Pressing the STOP bar of a robot mower must do two things: move a magnet toward a sensor, and release the lid. Your lever does both. Datum is its pivot axis; distances run aft, down and from the centreline.

- Pivots: two 3 mm pins, free between 52.1 and 55.5 each side. Swing 7° down.
- Bar: 28 to 56 aft, 100 wide, underside 1.5 down, open below inside 2.2 mm walls; screws for 2.9 mm thread at 42 aft, ±42.
- Two springs, 9 mm outside, 0.7 wire, at 46 aft, ±26. Base 20 down, 16 long at rest, 3.7 N each.
- Magnet 10 x 5, at 46 aft on the centreline, lower face 13 down.
- Lid tongues, 57.4 to 59.6 each side: front edge 1 aft, notched 2.3 deep from 16.5 to 21.8 down. A tug pulls them up with 60 N together.
- A rest block each side, 47 to 56 from the centreline: front face 2.8 aft, top 22 down.

Outdoors; 30,000 a year.

One stiff piece has to link bar, magnet and both lid hooks, or one side of the lid could stay caught. PA6-GF30 gives that stiffness, and moulding forms the hooks with the rest.

A 2.5 mm plate carries the bar, with two ribs that locate it. From its ends 3 mm arms run forward to the pins, in 3.15 mm holes. Below each pin the arm goes on down as a leg, with a hook's nose pointing outward into the tongue's notch.

The hook overlaps the tongue by about 1.8 mm. Its catching edge lies 21.5 below the pivot, so 7° draws it forward by 21.5 x sin 7° = 2.6 mm, and the lid is free. At 30 N each, the 4 mm high noses see less than 10 MPa.

At rest the springs hold the legs against the blocks. They ask for 2 x 3.7 x 46 / 42 = 8 N at the bar's middle. Short spigots centre them, and a hollow stem reaches down to the magnet.

The part in build123d (millimetres):

```python
"""STOP lever. Carries the bar on two arms that pivot well ahead of it, so that a push from any side stops the mower. Its hooks hold the lid shut.
The origin lies on the ground below the wheels' axle, with x aft and z up; the pivot axis is at x = -8, z = 246."""

from math import radians, tan
from build123d import *

WALL = 2.5
PANEL_HALF = 47.5
STOP_X, STOP_HALF, STOP_Z = (20, 48), 50, (244.5, 262.5)
STOP_PIVOT = (-8, 246)
STOP_SPRING_AT = (38, 26)
STOP_SCREW = (34, 42)
STOP_MAGNET = (10, 5, 233)
ARM_Y = (52.4, 55.4)
HOOK_X = (-11.4, -5)
HOOK_Z = (224.5, 228.5)
TONGUE_Y = (57.4, 59.6)


def both(places):
    """Each place and its twin on the other side of the mower."""
    return [(x, s * y, *rest) for x, y, *rest in places for s in ((-1, 1) if y else (1,))]


def polygon(points, r=0):
    face = Face(Wire.make_polygon([(*p, 0) for p in points]))
    face = face if face.normal_at().Z > 0 else Face(Wire.make_polygon([(*p, 0) for p in points[::-1]]))
    return face.fillet_2d(r, face.vertices()) if r else face


def oblong(x0, x1, y0, y1, r=0):
    return polygon([(x0, y0), (x1, y0), (x1, y1), (x0, y1)], r)


def drafted(face, z0, z1, draft=1):
    """A prism that has this outline at z0 and narrows toward z1."""
    height = abs(z1 - z0)
    solid = Solid.extrude_taper(face, (0, 0, height), draft) if draft else Solid.extrude(face, (0, 0, height))
    return Pos(0, 0, z0) * (solid if z1 > z0 else solid.mirror(Plane.XY))


def peg(x, y, z0, z1, d, draft=0.6):
    """A round boss or hole that has the diameter d at z0 and narrows toward z1."""
    height, base = abs(z1 - z0), Plane((x, y, z0), x_dir=(1, 0, 0), z_dir=(0, 0, z1 - z0))
    return Solid.make_cone(d / 2, d / 2 - height * tan(radians(draft)), height, base) if draft else Solid.make_cylinder(d / 2, height, base)


def rod(a, b, d):
    way = Vector(b) - Vector(a)
    return Solid.make_cylinder(d / 2, way.length, Plane(a, z_dir=way))


def section(points, r=0):
    """A half section (radius, height) that stands ready to be revolved about z."""
    return Plane.XZ * polygon(points, r)


def across(points, y0, y1):
    """An (x, z) outline drawn out from y0 to y1."""
    return Solid.extrude(Pos(0, y0, 0) * section(points), (0, y1 - y0, 0))


CUT = Mode.SUBTRACT
PIN_D = 3


def stop_holes(d):
    x, z = STOP_PIVOT
    return [rod((x, s * (PANEL_HALF - 1), z), (x, s * 160, z), d) for s in (-1, 1)]


LEVER_PARTING = STOP_Z[0] - WALL

(front, back), (px, pz), (near, far), (d, h, low), mid, sx = STOP_X, STOP_PIVOT, ARM_Y, STOP_MAGNET, LEVER_PARTING, STOP_SPRING_AT[0]
(heel, toe), (under, over), seat = HOOK_X, HOOK_Z, STOP_Z[0]
side = [(heel - 1, mid - 3), (heel - 1, pz + 2), (heel + 1, pz + 3.4), (px + 4, pz + 3.4), (front - 2, seat), (back, seat), (back, mid - 1), (toe, mid - 6)]
nose = polygon([(heel + 0.2, under), (toe - 0.15, under), (toe - 0.15, under + 0.6), (toe - 3, over), (heel + 0.2, over)])
with BuildPart() as lever:
    add(drafted(oblong(front, back, -near - 1, near + 1), mid, seat, 0))
    add([drafted(oblong(x - 1, x + 1, 8 - STOP_HALF, STOP_HALF - 8), seat, seat + 3) for x in (front + 3.4, back - 3.4)])  # locate the bar
    for s in (-1, 1):
        add([drafted(oblong(heel, back, s * near, s * far), mid, z, 0.55) & across(side, -far, far) for z in (mid - 7, pz + 4)])
        add([drafted(oblong(heel, toe, s * near, s * far), mid, under - 4, 0.55), Plane.XZ * drafted(nose, -s * (far - 1), -s * (TONGUE_Y[1] + 2), 0.55)])
    add([peg(sx, 0, mid, low, d + 4), *(peg(x, y, mid, mid - 3, 7, 3) for x, y in both([STOP_SPRING_AT]))])
    add([peg(sx, 0, low, low + h, d + 0.1, 0), peg(sx, 0, seat, low + h + 2, d - 0.5), *(peg(x, y, seat, mid - 1, 3.2, 2) for x, y in both([STOP_SPRING_AT]))], mode=CUT)
    add([*stop_holes(PIN_D + 0.15), *(peg(x, y, mid, seat, 3.2, 0) for x, y in both([STOP_SCREW]))], mode=CUT)

result = lever.part
```
